A wire feeder rides on a robot's elbow, above two upright sheet walls. Make the seat that joins them.

Datum: the plate the walls stand on, with x forward from their middle. The walls' outer faces are 60 apart; they run from x = -73 to 73 and are 69 high. Each has two 5.5 mm holes at x = ±45, 59 up, for M5 screws and nuts.

The feeder stands on an insulating sheet, 240 x 68, from x = -121 to 119, whose underside belongs at 89. Four M6 screws come up from below at x = -95 and 79, 14 to each side. The feeder is live at welding voltage, so each screw wears a bush: 10 across, 7 long, with a 16 mm flange. In front, a socket's bracket has a shelf, 30 high, from x = 85 and an upright from x = 138.

Allow for 5 kg at 3 g in an emergency stop. 400 a year.

A channel turned upside down does the job: its web carries the feeder and its two sides hang outside the walls, where the M5 screws are easy to reach. It is cut by laser from 3 mm DC01, bent twice with a 3 mm inside radius, tumbled and painted.

It is 252 long, 6 more than the insulating sheet at each end, and stops 13 short of the bracket's upright. The inside is 61 wide, to fit over the walls. An inside of 60, the walls' own width, leaves no play for paint or for the tolerance of the bends, so the tray can jam on them. The M5 screws draw the sides in by the 0.5 mm that is left on each.

The web's top is at 89, so 17 mm stay free between it and the walls' tops. The feeder's screw heads and bush flanges hang under the web, clear of the walls.

Four 10.2 holes take the bushes. The sides drop 34 at the rear and 56 at the front, which leaves over 8 mm of sheet under the M5 holes. Each side also has a 32 mm hole, closed with a plug.

CAD program (build123d, mm):

```python
"""Feeder tray. The brief's datum, on the plate midway along the walls, lies at x = -55, z = 72 here."""

import math
from typing import NamedTuple
from build123d import *

LEAD = 0.5  # lead-in chamfers
PITCH = {3: 0.5, 4: 0.7, 5: 0.8, 6: 1, 8: 1.25, 10: 1.5, 12: 1.75, 16: 2}
CLEAR = {3: 3.4, 4: 4.5, 5: 5.5, 6: 6.6, 8: 9, 10: 11, 16: 18}
X, Y, Z = Vector(1, 0, 0), Vector(0, 1, 0), Vector(0, 0, 1)
CUT = Mode.SUBTRACT
SIDES = (-1, 1)  # toward -y, then toward +y


def facing(at, way, x=None):
    """The place at a point whose z axis points that way."""
    way = Vector(way).normalized()
    return Plane(Vector(at), x or (X if abs(way.X) < 0.9 else Y).cross(way).cross(way) * -1, way).location


def raised(places, by):
    return [at * Pos(0, 0, by) for at in places]


def corners(points):
    """For each corner (x, y) or (x, y, radius) of a closed outline: where its arc begins and ends, its centre, and whether it turns left."""
    out = []
    for before, here, after in zip([points[-1], *points], points, [*points[1:], points[0]]):
        p, r = Vector(*here[:2]), here[2] if len(here) > 2 else 0
        a, b = (Vector(*before[:2]) - p).normalized(), (Vector(*after[:2]) - p).normalized()
        half = math.radians(a.get_angle(b)) / 2
        out.append((p + a * r / math.tan(half), p + b * r / math.tan(half), p + (a + b).normalized() * r / math.sin(half), b.cross(a).Z > 0) if r else (p, p, None, False))
    return out


def outline(points, plane=Plane.XY):
    """The face inside such an outline."""
    edges, turns = [], corners(points)
    for (start, end, centre, _), following in zip(turns, [*turns[1:], turns[0]]):
        if centre is not None:
            edges.append(Edge.make_three_point_arc(start, centre + ((start + end) / 2 - centre).normalized() * (start - centre).length, end))
        if (following[0] - end).length > 1e-6:
            edges.append(Edge.make_line(end, following[0]))
    return plane * Face(Wire(edges))


def half_section(points, along="Z"):
    """The face that is revolved: (radius, height) or (radius, height, corner radius) about Z, or about X or Y."""
    return outline(points, {"Z": Plane.XZ, "X": Plane(x_dir=Y, z_dir=-Z, origin=(0, 0, 0)), "Y": Plane.XY}[along])


class Holes(NamedTuple):
    """Holes of one size. Each place lies where a screw's head bears or its thread begins, with z out of the metal."""
    at: list
    d: float
    depth: float
    tap: bool = False
    blind: bool = False
    seat: float = 0  # diameter of a counterbore or spot face above the place
    above: float = 1  # how far metal may stand above the place
    sink: float = 0  # diameter of a countersink
    ream: bool = False
    fine: float = 0  # pitch of a thread that isn't coarse
    point: float = 140  # of the drill
    runout: float = 3  # pitches that a blind hole is drilled past its thread

    @property
    def pitch(self):
        return self.fine or PITCH[self.d]

    @property
    def drill(self):
        return round(round((self.d - self.pitch) * 20) / 20, 2) if self.tap else self.d

    @property
    def drilled(self):
        return self.depth + (self.runout * self.pitch if self.tap else 0.6 * self.ream) * self.blind


class Bore(NamedTuple):
    """A stepped bore, (diameter, depth) from its mouth, with a lead-in."""
    at: Location
    steps: list
    lead: float = LEAD


class Pocket(NamedTuple):
    """What a cutter clears above a floor."""
    at: Location
    points: list
    height: float


def machine(*features):
    """Cuts holes, bores and pockets out of the part that is being built."""
    tools = []
    for f in features:
        if isinstance(f, Pocket):
            tools += [f.at * Solid.extrude(outline(f.points), Z * f.height)]
        elif isinstance(f, Bore):
            tops = [-f.lead, *(-depth for _, depth in f.steps)]
            wall = [p for (d, depth), top in zip(f.steps, tops) for p in ((d / 2, top), (d / 2, -depth))]
            mouth = [(0, 0.2), (f.steps[0][0] / 2 + f.lead + 0.2, 0.2)] if f.lead else [(0, 0)]
            tools += [f.at * Solid.revolve(half_section([*mouth, *wall, (0, tops[-1])]), 360, Axis.Z)]
        else:
            r, core = f.d / 2, f.drill / 2
            top = [(f.seat / 2, f.above), (f.seat / 2, 0), (r, 0)] if f.seat else [(f.sink / 2, f.above), (f.sink / 2, 0), (r, r - f.sink / 2)] if f.sink else [(r, f.above)]
            foot = [(core, -f.depth)] * f.tap + [(core, -f.drilled)] if f.drilled > f.depth else []
            tip = f.drilled + f.blind * core * math.tan(math.radians(90 - f.point / 2))
            tool = Solid.revolve(half_section([(0, f.above), *top, (r, -f.depth), *foot, (0, -tip)]), 360, Axis.Z)
            tools += [at * tool for at in f.at]
    add(tools, mode=CUT)


PAD_Z = 67
STAND_T = 5
RISER_T = 3
RISER_X = -55
RISER_Y = 30
RISER_SCREWS = (45, 59)
TRAY_T, TRAY_X, TRAY_Z, TRAY_DROP = 3, (-182, 70), 161, (34, 56)
TRAY_Y = RISER_Y + 0.5  # inside of its sides: play for paint and bends, which the M5 screws draw in
BUSH = (10, 7)
BEND_R = 3
STAND_Z = PAD_Z + STAND_T
RISER_AT = [Pos(RISER_X, 0, STAND_Z) * Rot(0, 0, a) for a in (0, 180)]
RISER_TOP_HOLES = Holes([facing((s * RISER_SCREWS[0], RISER_Y, RISER_SCREWS[1]), Y) for s in SIDES], CLEAR[5], RISER_T + 0.5)
TRAY_HOLES = Holes([riser * at for riser in RISER_AT for at in raised(RISER_TOP_HOLES.at, TRAY_Y - RISER_Y + TRAY_T)], CLEAR[5], TRAY_T + 1)
FEEDER_HOLES = Holes([facing((x, s * 14, TRAY_Z - TRAY_T), -Z) for x in (-150, 24) for s in SIDES], BUSH[0] + 0.2, TRAY_T + 1)
TRAY_GROMMETS = Holes([facing((36, s * (TRAY_Y + TRAY_T), TRAY_Z - 29), s * Y) for s in SIDES], 32, TRAY_T + 1)

with BuildPart() as tray:
    half = [(TRAY_Y + TRAY_T, TRAY_Z, BEND_R + TRAY_T), (TRAY_Y + TRAY_T, TRAY_Z - TRAY_DROP[1]), (TRAY_Y, TRAY_Z - TRAY_DROP[1]), (TRAY_Y, TRAY_Z - TRAY_T, BEND_R)]
    extrude(outline([*half, *[(-y, *rest) for y, *rest in half[::-1]]], Plane.YZ.offset(TRAY_X[0])), TRAY_X[1] - TRAY_X[0], dir=X)
    extrude(outline([(TRAY_X[0], TRAY_Z), (TRAY_X[0], TRAY_Z - TRAY_DROP[0]), (TRAY_X[1], TRAY_Z - TRAY_DROP[1]), (TRAY_X[1], TRAY_Z)], Plane.XZ), 50, both=True, mode=Mode.INTERSECT)
    machine(TRAY_HOLES, FEEDER_HOLES, TRAY_GROMMETS)

result = tray.part
```
